This part joins the two rigid legs of a walking tin robot under its body and closes the inner side of each leg. Heights are from the floor, other sizes from the robot's middle.
- Motor: two 0.5 mm plates stand on it at height 49.6, 7.25 to each side. Their tabs, 2.4 wide, point down at 8.8 ahead and behind.
- Leg channels: open towards the middle, 24 mm deep, with edges 10.25 out. Tabs 3.6 wide stick out of both edges at heights 14.5 and 41.5.
- Feet: tops at 7.7, each with a slot of 8.4 × 0.5 lying fore and aft, 10.1 out.
- Torso: its floor is at 51.5.
- Load: about 80 g above it, lifted on one side at each step, and a hand that squeezes the feet.
- 10,000 a year.

One strip of 0.25 mm steel, bent down at both ends, makes the hip and both inner leg plates. The distance between the legs then comes from the bending tool and not from assembly.

- Flanges on the front and rear edges of each plate wrap round the outside of the channel with 0.1 mm of play. They hide its edge and keep it from spreading. Each is split in three, which leaves room for notches where the channel's tabs come through.
- Four slots in the hip take the motor plates' tabs, which fold underneath.
- A lip, 19 mm wide, is bent up at the front and rear of the hip. It stiffens the thin top, and it ends 0.3 mm under the torso's floor so that the two don't rub.
- An 8 mm tab at the foot of each plate passes through the foot's slot and is folded under its top.

It is blanked and bent, then plated and lacquered.

The model, in build123d:

```python
"""Leg frame. The hip and both inner leg plates. Origin: the middle of the hip's top."""

from math import cos, radians, sin
from build123d import *

TIN = 0.25  # shells, legs and feet: tinned DC01
FOLD_R = 0.15  # inside a folded tab or flange
TAB_PLAY = 0.4  # along each slot and notch that takes a tab
LEG_X = 14.5  # each leg's and foot's middle
FOOT_TOP = 7.7
LEG_W = 9
LEG_D = 24
LEG_IN = LEG_X - LEG_W / 2
LEG_TAB_Z = (14.5, 41.5)
LEG_TAB_W = 3.6
FLANGE_Z = ((8.6, 12), (17, 39), (44, 47.6))  # the inner plate's flanges, from and to
FLANGE_L, FLANGE_PLAY = 2.1, 0.1
ANKLE_TAB_W, ANKLE_TAB_L = 8, 1.8
HIP_TOP, HIP_R, HIP_LIP_W = 49.6, 0.25, 19
LIP_GAP = 0.3  # under the torso's floor
TORSO_Z = 51.5
PLATE_T = 0.5
PLATE_IN = 7
HIP_TAB_Y = 8.8
HIP_TAB_W = 2.4


def ray(radius, angle):
    return Vector(radius * cos(radians(angle)), radius * sin(radians(angle)))


def band(path, thick, start=(0, 0), heading=0):
    """The edge view of sheet along its middle line. The path holds lengths, and bends (angle, inside radius)."""
    at, rails = Vector(*start), ([], [])
    for step in path:
        for rail, side in zip(rails, (90, -90)):
            first = at + ray(thick / 2, heading + side)
            if isinstance(step, tuple):
                centre = at + ray(step[1] + thick / 2, heading + (90 if step[0] > 0 else -90))
                rail.append(Edge.make_three_point_arc(*[centre + (first - centre).rotate(Axis.Z, step[0] * f) for f in (0, 0.5, 1)]))
            else:
                rail.append(Edge.make_line(first, first + ray(step, heading)))
        at = (rails[0][-1] @ 1 + rails[1][-1] @ 1) / 2
        heading += step[0] if isinstance(step, tuple) else 0
    ends = [Edge.make_line(rails[0][k] @ -k, rails[1][k] @ -k) for k in (0, -1)]
    face = Face(Wire([*rails[0], *rails[1], *ends]))
    return (face if face.normal_at().Z > 0 else -face), at


def straightened(path, thick=TIN):
    """A tab's path before its last bend is folded at assembly."""
    *before, lead, (angle, radius), tail = path
    return (*before, lead + radians(abs(angle)) * (radius + thick / 2) + tail)


def tab(root, along, toward, width, path, thick=TIN, tip=0.0, folded=True):
    """A strip that leaves its root along one direction; positive bends go toward the other. Its tip has round corners."""
    face, end = band(path if folded else straightened(path, thick), thick)
    with BuildPart() as strip:
        extrude(face, width / 2, both=True)
        if tip:
            fillet([strip.edges().sort_by_distance(end + Vector(0, 0, s * width / 2))[0] for s in (-1, 1)], tip)
    return strip.part.moved(Plane(root, along, Vector(along).cross(Vector(toward))).location)


ANKLE_TAB = (TIN, (90, FOLD_R), ANKLE_TAB_L)  # through the foot's top, and under it toward the robot's middle
folded = True

x, half = LEG_IN + TIN / 2, LEG_D / 2 + FLANGE_PLAY - FOLD_R
drop = HIP_TOP - FOOT_TOP
leg = (drop - TIN - HIP_R, (-90, HIP_R))
with BuildPart() as frame:
    extrude(Plane.XZ * band((*leg, 2 * (LEG_IN - HIP_R), *leg[::-1]), TIN, (-x, -drop), 90)[0], half, both=True)
    for i in (-1, 1):
        for j in (-1, 1):
            for low, high in FLANGE_Z:
                add(tab((i * x, j * (half - 0.1), (low + high) / 2 - HIP_TOP), (0, j, 0), (i, 0, 0), high - low, (0.1, (90, FOLD_R), FLANGE_L), tip=1.5))
            with Locations(*[(i * x, j * half, z - HIP_TOP) for z in LEG_TAB_Z]):  # notches for the channel's tabs
                Box(1, 2 * (half - LEG_D / 2 + TIN + FOLD_R), LEG_TAB_W + TAB_PLAY, mode=Mode.SUBTRACT)
        add(tab((i * x, 0, -drop), (0, 0, -1), (-i, 0, 0), ANKLE_TAB_W, (TIN - FOLD_R, *ANKLE_TAB[1:]), tip=1.2, folded=folded))
        add(tab((0, i * (half - 0.1), -TIN / 2), (0, i, 0), (0, 0, 1), HIP_LIP_W, (0.1, (90, FOLD_R), TORSO_Z - HIP_TOP - FOLD_R - LIP_GAP), tip=1.3))
    with BuildSketch(), GridLocations(2 * PLATE_IN + PLATE_T, 2 * HIP_TAB_Y, 2, 2):
        RectangleRounded(PLATE_T + 0.2, HIP_TAB_W + TAB_PLAY, 0.15)
    extrude(amount=-1, mode=Mode.SUBTRACT)

result = frame.part
```
